A magnetic read head must run 0.5 mm from its scale. The bracket behind it is made with a little room to spare, and this piece fills that room.

- The head's back is 36 mm long and 13 mm high, with two M3 threads 22 mm apart, 3.5 mm below its upper edge.
- The bracket's seat covers the same length and has plain holes on the same pitch.
- Room between seat and head: 0.46 mm nominal. It varies from 0.3 to 0.76 mm with the parts around it, and is measured at assembly.
- The piece must not creep under the screws, rust, or upset the magnetic reading.
- 400 a year in the nominal size.

Thickness is the function here, so the piece is plain sheet at its rolled thickness: 0.46 mm, in stainless 304. The steel does not creep under a screw as plastic would, needs no coating that would change the thickness, and is close to non-magnetic. It is laser-cut and tumbled, because a burr would push the head toward its scale and take from the 0.5 mm gap.

The outline is as long as the head, 36 mm, so the head cannot rock end to end. It is 6.5 mm high and centred on the screws, which keeps it 0.25 mm below the head's upper edge. The corners have a 1 mm radius.

Two closed holes of 3.4 mm keep it on its screws while the head is fitted. Other thicknesses can be cut to the same outline when the measured room calls for them.

The model, in build123d:

```python
"""Head shim, drawn flat: x runs along the head, y up it; y = 0 lies 0.5 mm above the head's upper edge."""

from collections import namedtuple
from build123d import *

Thread = namedtuple("Thread", "pitch core clear head key bore")
M = {3: Thread(0.5, 2.5, 3.4, 5.5, 2.5, 6), 4: Thread(0.7, 3.3, 4.5, 7, 3, 7.5), 5: Thread(0.8, 4.2, 5.5, 8.5, 4, 9.5), 6: Thread(1, 5, 6.6, 10, 5, 11)}
HEAD_L = 36
HEAD_SCREWS = 22
HEAD_SCREW_BELOW = 4
HEAD_BRACKET_SCREW_UP = 9
HEAD_SHIM, SHIM_H = 0.46, 6.5  # sets the head's gap: picked from 0.3 to 0.76 at assembly
UP = (0, 0, 1)


def row(pitch, count=2, middle=0):
    return [middle + (k - (count - 1) / 2) * pitch for k in range(count)]


def head_screw_spots():
    """Along and up: two that hold the bracket itself, then the two into the read head, which alone pass through the shim."""
    return [(y, z) for z in (HEAD_BRACKET_SCREW_UP, -HEAD_SCREW_BELOW) for y in row(HEAD_SCREWS)]


def shim_outline():
    with BuildSketch() as sketch:
        with Locations((0, -HEAD_SCREW_BELOW)):
            RectangleRounded(HEAD_L, SHIM_H, 1)
        with Locations(*head_screw_spots()[2:]):
            Circle(M[3].clear / 2, mode=Mode.SUBTRACT)
    return sketch.sketch


with BuildPart() as shim:
    extrude(shim_outline(), HEAD_SHIM, dir=UP)

result = shim.part
```
